This part carries the cart's battery: 24 lead-acid cells of 18 kg, each 158 x 141 x 320 mm, standing four across and six along. Allow 8 mm of packing all round. A crane lifts the whole battery out from above; separate end plates with lifting eyes close the left and right sides, so leave those open.

The battery hangs between two cross webs 970 mm apart. Ledges on them, 38 mm wide, have their tops 334 mm above the floor, with M12 threads 464 mm from the middle and 200 mm either side of the centreline. Cell tops may come no higher than 380 mm, and nothing may hang lower than 45. The main fuse sits at one ledge, on two M4 screws 104 mm apart. Water gets in. 60 a year.

Floor, walls and hanging lips can all be one folded sheet, so I use 6.35 mm S235, laser-cut and bent four times into a trough with its rims turned outward. That leaves loaded seams only at the two open sides, where the end plates are welded on.

The inside measures 862 x 648 mm: the cells plus 8 mm of packing on every side. The floor's underside is 50 mm above the ground, which puts the cell tops at 376.

The lips rest on the ledges and stop 3 mm short of the webs. They take four 13.5 mm bolt holes, and the fuse's two M4 threads.

432 kg spread over the floor, taken as a strip between the folded walls alone, gives about 105 MPa. It would also sag some 12 mm, to 38 mm above the ground, so the floor needs the end plates. Welded to it along both open edges and up the walls, they cut the sag to about 2 mm, which leaves 48. The same welds carry the whole battery when the crane lifts it. Four 20 mm drains lie where the corners of four cells meet, so water can reach them along the joints between the cells.

The part in build123d (millimetres):

```python
"""Battery tray."""

from build123d import *

T2 = 1.9
T3 = 3.04
T6 = 6.35
T8 = 7.94
BEND_R = {T2: 2, T3: 4, T6: 7, T8: 10}
CLEAR = {3: 3.4, 4: 4.5, 5: 5.5, 6: 6.6, 8: 9, 10: 11, 12: 13.5, 16: 17.5}  # clearance holes for metric screws
CLEARANCE = 50
BOX = 150
BATTERY_BEAM_Y = 560
MID_BAY = BATTERY_BEAM_Y - BOX / 2
DRAIN_D = 20
CELL = (158, 141, 320)
CELL_GAP = 0.1
COLUMNS = 4
ROWS = 6
PACKING = (400, 290, 8)
TRAY_X, TRAY_Y = [(count * (size + CELL_GAP) - CELL_GAP) / 2 + PACKING[2] for count, size in zip((COLUMNS, ROWS), CELL)]
TRAY_LIP, CELL_Z = MID_BAY - 3, CLEARANCE + T6
TRAY_TOP = 340
TRAY_BOLT_X = 200
TRAY_BOLT_Y = 464
FUSE_SCREWS = [(-52, 0), (52, 0)]
Z = Vector(0, 0, 1)
CUT, SIDES = Mode.SUBTRACT, (-1, 1)


def rod(d, z0, z1, points=((0, 0),), mode=Mode.ADD):
    with Locations(*[(x, y, (z0 + z1) / 2) for x, y in points]):
        Cylinder(d / 2, abs(z1 - z0), mode=mode)


def bore(d, z0, z1, points=((0, 0),)):
    rod(d, z0, z1, points, CUT)


def corners_of(w, h, x=0, y=0):
    return [(x + i * w / 2, y + j * h / 2) for i in SIDES for j in SIDES]


def symmetric(half):
    return [*half, *[(-x, y) for x, y in reversed(half)]]


def corner_at(sketch, *points):
    return [sketch.vertices().sort_by_distance((*p, 0))[0] for p in points]


def folded(points, t):
    """The section of a bent sheet: one face runs through the points, and the metal lies to its left."""
    face = [Vector(p) for p in points]
    ways = [(b - a).normalized() for a, b in zip(face, face[1:])]
    lefts = [Z.cross(w) for w in ways]
    back = [p + (a + b) * (t / (1 + a.dot(b))) for p, a, b in zip(face, [lefts[0], *lefts], [*lefts, lefts[-1]])]
    with BuildSketch() as section:
        Polygon(*face, *reversed(back), align=None)
        for k in range(1, len(face) - 1):
            inner, outer = (back[k], face[k]) if ways[k - 1].cross(ways[k]).Z > 0 else (face[k], back[k])
            fillet(corner_at(section, (inner.X, inner.Y)), BEND_R[t])
            fillet(corner_at(section, (outer.X, outer.Y)), BEND_R[t] + t)
    return section.sketch


def hat(inside, lip, floor, top, t):
    """A trough with both rims folded outward."""
    return folded(symmetric([(-lip, top - t), (-inside - t, top - t), (-inside - t, floor)]), t)


with BuildPart() as tray:
    extrude(Plane.YZ * hat(TRAY_Y, TRAY_LIP, CLEARANCE, TRAY_TOP, T6), TRAY_X, both=True)
    bore(CLEAR[12], TRAY_TOP - T6, TRAY_TOP, corners_of(2 * TRAY_BOLT_X, 2 * TRAY_BOLT_Y))
    bore(4, TRAY_TOP - T6, TRAY_TOP, [(x, y - TRAY_BOLT_Y) for x, y in FUSE_SCREWS])
    bore(DRAIN_D, CLEARANCE, CELL_Z, corners_of(2 * CELL[0], 4 * CELL[1]))

result = tray.part
```
